Holds a motor that turns a pair of work bars by a toothed belt, and lets the belt be tightened.

Datum: motor axis, in the face toward the belt; y is up.

- Motor: NEMA 23 on the other face, 38.1 mm pilot, M4 screws on a 47.14 mm square, 1.15 kg, 96 mm long.
- Three spacers with M4 threads end at this face, at (−38, −22), (38, −22) and (0, 58).
- The driven pulley's axis is at (−52.5, 49.1). The belt runs 7 mm ahead of the face and pulls 122 N.
- The belt needs about 1 mm of adjustment each way in centre distance.
- A slotted sensor at (33, 49.1) has M3 fixings at (29.5, 42.1) and (36.5, 42.1).
- Room: 31.5 mm below the axis, 75 mm above, 100 mm to each side.
- 400 a year.

The spacers stay fixed and the plate moves on them. Its three holes are upright slots, 8 × 4.5 mm, which let it shift 2 mm each way; the room below the axis stops it at 1.5 mm downward. The belt leaves at an angle, so that changes the centre distance by 1.5 × 49.1 / 71.9 = 1.0 mm, just what is asked.

The belt pulls 122 N only 7 mm ahead of the face, and the motor's weight adds less than 1 N m, so 6 mm of 6061 is ample. It also gives the motor's M4 screws a full thread. The motor's pilot enters a 38.15 mm bore that goes right through, so the shaft and pulley reach the belt side.

The sensor sits on the plate's upper right, on two M3 threads. The upper left corner is cut away, since nothing is mounted there. The plate ends 30 mm below the axis.

Milling gives the pilot bore and the threads in one clamping; then it is anodised.

The model, in CadQuery:

```python
"""Flip motor plate."""

import cadquery as cq

CLEARANCE = {3: 3.4, 4: 4.5, 5: 5.5, 6: 6.6, 8: 9}
LEAD_IN = 0.5
MOTOR_BOLTS = 47.14
MOTOR_PILOT = 38.1
SENSOR_HOLES = [(-7, -3.5), (-7, 3.5)]
BAR_PITCH = 105  # from one bar's axis to the next; sideways, the motor is midway between the two
U_MOTOR_DROP = 49.1
U_PLATE_T = 6
U_PILLARS = [(-38, -22), (38, -22), (0, 58)]
U_PIN_R = 19.5
U_HOME = (BAR_PITCH / 2 - U_PIN_R, U_MOTOR_DROP)  # about the motor


def make_flip_motor_plate():
    """The origin is on the motor's axis, in the face toward the belts."""
    plate = (
        cq.Workplane("XY")
        .polyline([(-46, -30), (46, -30), (46, U_MOTOR_DROP + 6), (10, 67), (-10, 67), (-46, 20)])
        .close()
        .extrude(-U_PLATE_T)
        .edges("|Z")
        .fillet(3)
    )
    plate = (
        plate.faces(">Z")
        .workplane(origin=(0, 0, 0))
        .hole(MOTOR_PILOT + 0.05)
        .faces("<Z")
        .edges(cq.selectors.RadiusNthSelector(-1))
        .chamfer(LEAD_IN)
    )
    # the sensor is turned a quarter turn at its home
    sensor_holes = [(U_HOME[0] - y, U_HOME[1] + x) for x, y in SENSOR_HOLES]
    return (
        plate.faces(">Z")
        .workplane(origin=(0, 0, 0))
        .rarray(MOTOR_BOLTS, MOTOR_BOLTS, 2, 2)
        .hole(4)
        .faces(">Z")
        .workplane(origin=(0, 0, 0))
        .pushPoints(U_PILLARS)
        .slot2D(8, CLEARANCE[4], 90)
        .cutThruAll()
        .faces(">Z")
        .workplane(origin=(0, 0, 0))
        .pushPoints(sensor_holes)
        .hole(3)
    )


result = make_flip_motor_plate()
```
